Right-angle lever for a wire nipper, one of a crossing pair. Datum: the pivot axis and the middle plane of a 7 mm slot in which both jaws swing.

- The other jaw's hub, 8 mm in radius, fills the half above the middle plane.
- A rivet with a 6.015 mm tail is pressed in at the pivot and flared to 7.2 mm below.
- Cutting blade: tool steel O1, copper-brazed on, 1.5 mm thick, from 12.4 to 25.8 mm out, its flat side 4 mm below the middle plane; locating boss 2.42 mm.
- Spring leaf: 3 mm wide foot under an M2 screw, 13.5 mm out.
- Tail: squeezed 36 mm behind the pivot by a hollow cone of 15° half-angle, 15.1 mm narrowing to 6 mm.
- Opening spring: 3.7 mm across, 14 mm behind the pivot.
- Swing 6°. A stall puts 400 N on the edge, 19.3 mm out.
- The edges mustn't take the full thrust when they close on nothing.
- 1,500 a year.

A stall puts 400 × 19.3 / 36 = 214 N on the tail, and the cone rubs it at every stroke, so the jaw is 42CrMo4: milled from plate, hardened only once the blade is brazed on, as the brazing heat would soften it again, and ground where it fits. Forging dies wouldn't pay at 1,500 a year.

The jaw is 6.9 mm thick and half-lapped to 3.4 mm at the hub, where the other jaw crosses. The lap runs on to 10.2 mm behind the pivot, and that is the weakest section: 214 × 25.8 / (3.4 × 5.5² / 6) = 320 MPa. Every step has a 0.5 mm floor radius against cracks.

From 19 mm back the tail thins to 6.3 mm, and toward its end the edges are rounded to 3 mm. It then touches the cone close to the jaw's middle plane, even at the narrow end. A ground pad on its inner side stands 0.15 mm short of the centre line; it meets its partner once the edges are pressed, and takes the remaining thrust.

The blade sits against a shoulder, with a shallow hole for its boss. A 0.05 mm groove keeps the leaf's foot from turning.

CAD program (build123d, mm):

```python
"""Front jaw."""

from math import cos, radians, sin, sqrt, tan
from build123d import *

FRONT, REAR = -1, 1  # the side of the pivot on which a jaw's blade stands
UP = (Align.CENTER, Align.CENTER, Align.MIN)
SLOT_W = 7
DRILL_POINT = 118
OPENING = 6  # degrees that each jaw stands open
JAW_T = SLOT_W - 0.1
HUB_R = 8
HUB_CORNER_R = 7
LAP_R = 9.5  # room for the other jaw's hub and its root fillets
LAP_PLAY = 0.01  # all the end play of the riveted pair, so that the edges stay within 0.02 of one plane
FRONT_ARM_Y, REAR_ARM_Y = 5, 8.3  # where the arms regain their full thickness
FRONT_TAIL_X, REAR_TAIL_X = 10.2, 6  # and where the tails do
CLEAR = 12  # well outside hub and arm
LAPS = {FRONT: [(-CLEAR, -FRONT_ARM_Y, 0, CLEAR), (2, -CLEAR, FRONT_TAIL_X, CLEAR)],
        REAR: [(-CLEAR, -REAR_ARM_Y, CLEAR, -1.2), (-2, 0, REAR_TAIL_X, CLEAR)]}
FLOOR_R = 0.5  # at the foot of every step, against cracks
THROAT = 0.4  # arms and tails stand back from the line on which the edges meet
PAD_X, PAD_RAMP, PAD_GAP = 31, 2, 0.15  # stop pads on the tails: they meet once the edges press with about 150 N, and take the rest
ROOT_R = 2.1
BACK_R = 35  # curved back of arm and blade
STEP_Y = 13.5  # face that carries the leaf
GUIDE_W, GUIDE_DEPTH = 3.15, 0.05  # groove in that face, which keeps the leaf's foot from turning and leaves it proud for the screw
BEAK_Y, BEAK_TOP = 24.2, -0.7  # the thin end of the arm, which backs the blade
TAIL_L, TAIL_END_R, TAIL_TAPER = 36, 3.45, 5
HEEL_X, HEEL_ANGLE, WAIST_R = 7.5, 35, 4
CROWN_R, CROWN_L, CROWN_FADE_R, CROWN_FADE = 3, 6, 20, 35  # rounding that rides in the cone
CROWN_X, CROWN_T = 19, 6.3  # from here the tail is thinner, so that its rounding bears close to the jaws' middle plane
SEAT_X, SEAT_D, SEAT_DEPTH = 14, 4, 2.4  # pockets of the jaw spring
SCREW_D = 2
SCREW_PITCH = 0.4
SCREW_X, SCREW_Z = 4.6, 1.45
SCREW_THREAD, SCREW_DEPTH = 3.45, 4.05
BLADE_T = 1.5
BLADE_ROOT, BLADE_TIP = 12.4, 25.8
TIP_W = 0.4
FLUSH_Z = -4  # the flat side, which carries the cutting edge
BEVEL_ANGLE = 55
EDGE_LAND = 0.05  # the edges meet on this flat, and can't ride up each other's bevel
BOSS_X, BOSS_Y = 3.8, 15.5  # a boss on the blade sits in the jaw's seat and holds it against the shoulder for brazing
BOSS_HOLE_D, BOSS_HOLE_DEPTH = 2.5, 0.6
BACK_Y = BLADE_TIP - sqrt(BACK_R ** 2 - (BACK_R - HUB_R + TIP_W) ** 2)  # where the back begins to curve
FOOT_Y = STEP_Y - GUIDE_DEPTH
RIVET_BORE_D = 8  # the rear jaw turns here
RIVET_HOLE_D = 6  # in the front jaw
FLANGE_D, FLANGE_T, FLANGE_SUNK = 11.5, 1, 0.05
RECESS_D, RECESS_Z = FLANGE_D + 0.4, JAW_T / 2 - FLANGE_SUNK - FLANGE_T
FLARE_D, RIVET_LEAD = 7.2, 0.3


def point_length(d):
    """Length of a twist drill's point."""
    return d / 2 / tan(radians(DRILL_POINT / 2))


def back_x(y):
    """Width of arm and blade, from the cutting edge to the back, at y from the pivot."""
    return HUB_R - BACK_R + sqrt(BACK_R ** 2 - (y - BACK_Y) ** 2)


def tail_y(x):
    """Outer flank of a tail at x."""
    return PAD_GAP + TAIL_END_R / cos(radians(TAIL_TAPER)) + (TAIL_L - x) * tan(radians(TAIL_TAPER))


def drilled(at, along, d, depth, thread_d=0, thread_depth=0, sink_d=0):
    """What a drill, a tap and a 90 degree countersink take away."""
    mouth = thread_d or d
    wall = [(sink_d / 2, 0), (mouth / 2, (sink_d - mouth) / 2)] if sink_d else [(mouth / 2, 0)]
    if thread_d:
        wall += [(thread_d / 2, thread_depth), (d / 2, thread_depth)]
    with BuildPart(mode=Mode.PRIVATE) as hole:
        with BuildSketch(Plane.XZ):
            Polygon((0, -1), (wall[0][0], -1), *wall, (d / 2, depth), (0, depth + point_length(d)), align=None)
        revolve(axis=Axis.Z)
    return Plane(origin=at, z_dir=along) * hole.part


def jaw_outline(side, stock=0):
    """A jaw seen along the pivot: arm, hub and tail, with any grinding stock on the stop pad."""
    throat = (side * THROAT, -sqrt(HUB_R ** 2 - THROAT ** 2))
    tail_end = (TAIL_L + TAIL_END_R, side * PAD_GAP)
    pad = [(PAD_X - PAD_RAMP, side * THROAT), *[(x, side * (PAD_GAP - stock)) for x in (PAD_X, TAIL_L + TAIL_END_R)]] + [tail_end] * bool(stock)
    flank_end = (TAIL_L + TAIL_END_R * sin(radians(TAIL_TAPER)), side * (PAD_GAP + TAIL_END_R * cos(radians(TAIL_TAPER))))
    corner = HUB_R - HUB_CORNER_R
    with BuildSketch() as outline:
        with BuildLine():
            Polyline(throat, (side * THROAT, -BEAK_Y), (side * back_x(BEAK_Y), -BEAK_Y))
            RadiusArc((side * back_x(BEAK_Y), -BEAK_Y), (side * HUB_R, -BACK_Y), -side * BACK_R)
            RadiusArc((-HUB_R, corner), (-corner, HUB_R), HUB_CORNER_R)
            RadiusArc(tail_end, flank_end, -side * TAIL_END_R)
            if side == FRONT:
                root = (sqrt(HUB_R ** 2 - THROAT ** 2), -THROAT)
                flank = IntersectingLine(flank_end, Vector(-1, 0).rotate(Axis.Z, TAIL_TAPER), CenterArc((0, 0), HUB_R, -90, 90, mode=Mode.PRIVATE))
                waist = flank @ 1
                RadiusArc(waist, throat, HUB_R)
                Line((-HUB_R, -BACK_Y), (-HUB_R, corner))
                Line((-corner, HUB_R), (0, HUB_R))
                RadiusArc((0, HUB_R), root, HUB_R)
                Polyline(root, *pad)
            else:
                root = (HUB_R, THROAT)
                waist_x = HEEL_X + (HUB_R - tail_y(HEEL_X)) / (tan(radians(HEEL_ANGLE)) - tan(radians(TAIL_TAPER)))
                waist = (waist_x, tail_y(waist_x))
                Polyline((HUB_R, -BACK_Y), root, *pad)
                Polyline(flank_end, waist, (HEEL_X, HUB_R), (-corner, HUB_R))
                Line((-HUB_R, corner), (-HUB_R, 0))
                RadiusArc((-HUB_R, 0), throat, -HUB_R)
        make_face()
        for at, radius in ((throat, ROOT_R), (root, ROOT_R), (waist, WAIST_R)):
            fillet(outline.vertices().sort_by_distance(at)[0], radius)
    return outline.sketch


def crown_path(side):
    """The line that the rounding follows: in from the side, along the tail's flank and round its end."""
    along = Vector(1, 0).rotate(Axis.Z, -side * TAIL_TAPER)
    flank_end = Vector(TAIL_L, side * PAD_GAP) + along.rotate(Axis.Z, side * 90) * TAIL_END_R
    with BuildLine(mode=Mode.PRIVATE) as path:
        fade = JernArc(flank_end - along * CROWN_L, -along, CROWN_FADE_R, -side * CROWN_FADE, mode=Mode.PRIVATE)
        ThreePointArc(fade @ 1, fade @ 0.5, fade @ 0)
        Line(flank_end - along * CROWN_L, flank_end)
        end = JernArc(flank_end, along, TAIL_END_R, -side * (90 - TAIL_TAPER))
        Line(end @ 1, end @ 1 - Vector(0, side * TAIL_END_R))
    return Wire(path.edges())


def bevel(side, start):
    """What the wheel takes away above the cutting edge, from start to beyond the point."""
    rise = JAW_T / 2 - FLUSH_Z - EDGE_LAND
    with BuildPart(mode=Mode.PRIVATE) as wedge:
        with BuildSketch(Plane.XZ.offset(start)):
            Polygon((0, FLUSH_Z + EDGE_LAND), (side * rise / tan(radians(BEVEL_ANGLE)), JAW_T / 2), (0, JAW_T / 2), align=None)
        extrude(amount=BLADE_TIP, dir=(0, -1, 0))
    return wedge.part


def cleared(floor, way, corners=None):
    """The room that a bull-nosed cutter clears up or down from a floor: a rectangle (x0, y0, x1, y1), or the round of the lap."""
    with BuildPart(mode=Mode.PRIVATE) as room:
        with BuildSketch(Plane.XY.offset(floor)):
            if corners:
                x0, y0, x1, y1 = corners
                Polygon((x0, y0), (x1, y0), (x1, y1), (x0, y1), align=None)
            else:
                Circle(LAP_R)
        extrude(amount=JAW_T, dir=(0, 0, way))
        fillet(room.edges().group_by(Axis.Z, reverse=way < 0)[0], FLOOR_R)
    return room.part


def spring_seat(side):
    """Mouth and direction of a tail's pocket. The two pockets are in line when the jaws stand open."""
    return Vector(SEAT_X, side * THROAT), Vector(0, side).rotate(Axis.Z, -side * OPENING)


side = FRONT

outline, crown = jaw_outline(side), crown_path(side)
first, last = crown @ 0, crown @ 1
inward = (crown % 0).rotate(Axis.Z, -side * 90) * 2 * CROWN_R
with BuildPart() as jaw:
    with BuildSketch():  # the tail's crown, rounded from both faces
        with BuildLine():
            add(crown)
            Polyline(first, first + inward, (first.X + inward.X, last.Y), last)
        make_face()
    extrude(amount=CROWN_T / 2, both=True)
    fillet(jaw.edges().filter_by(Axis.Z, reverse=True).filter_by(lambda e: crown.distance_to(e @ 0.5) < CROWN_T / 2 + 0.01), CROWN_R)
    Box(2 * (CROWN_X + FLOOR_R), 2 * BLADE_TIP, JAW_T)
    for way in (-1, 1):  # steps down to the thinner end
        add(cleared(way * CROWN_T / 2, way, (CROWN_X, -CLEAR, TAIL_L, CLEAR)), mode=Mode.SUBTRACT)
    extrude(outline, amount=JAW_T / 2, both=True, mode=Mode.INTERSECT)
    add(cleared(side * LAP_PLAY / 2, -side), mode=Mode.SUBTRACT)  # half-lap
    for corners in LAPS[side]:
        add(cleared(side * LAP_PLAY / 2, -side, corners), mode=Mode.SUBTRACT)
    add(cleared(BEAK_TOP, 1, (-CLEAR, -BLADE_TIP, CLEAR, -STEP_Y)), mode=Mode.SUBTRACT)  # step for the leaf
    add(cleared(FLUSH_Z + BLADE_T, -1, (-CLEAR, -BLADE_TIP, CLEAR, -BLADE_ROOT)), mode=Mode.SUBTRACT)  # seat of the blade
    add(bevel(side, STEP_Y), mode=Mode.SUBTRACT)
    with Locations((0, -STEP_Y, SCREW_Z)):  # guide of the leaf's foot
        Box(2 * CLEAR, 2 * GUIDE_DEPTH, GUIDE_W, mode=Mode.SUBTRACT)
    with Locations((side * BOSS_X, -BOSS_Y, FLUSH_Z + BLADE_T)):
        Cylinder(BOSS_HOLE_D / 2, BOSS_HOLE_DEPTH, align=UP, mode=Mode.SUBTRACT)
    if side == FRONT:
        with Locations(-Plane.XY.offset(-JAW_T / 2)):
            CounterSinkHole(RIVET_HOLE_D / 2, FLARE_D / 2, counter_sink_angle=90)
        with Locations((0, 0, -LAP_PLAY / 2)):
            CounterSinkHole(RIVET_HOLE_D / 2, RIVET_HOLE_D / 2 + RIVET_LEAD, counter_sink_angle=90)
    else:
        with Locations((0, 0, RECESS_Z)):
            CounterSinkHole(RIVET_BORE_D / 2, RIVET_BORE_D / 2 + RIVET_LEAD, counter_sink_angle=90)
            Cylinder(RECESS_D / 2, JAW_T, align=UP, mode=Mode.SUBTRACT)
    add(drilled(*spring_seat(side), SEAT_D, SEAT_DEPTH), mode=Mode.SUBTRACT)
    add(drilled((side * SCREW_X, -FOOT_Y, SCREW_Z), (0, 1, 0), SCREW_D - SCREW_PITCH, SCREW_DEPTH, SCREW_D, SCREW_THREAD), mode=Mode.SUBTRACT)

result = jaw.part
```
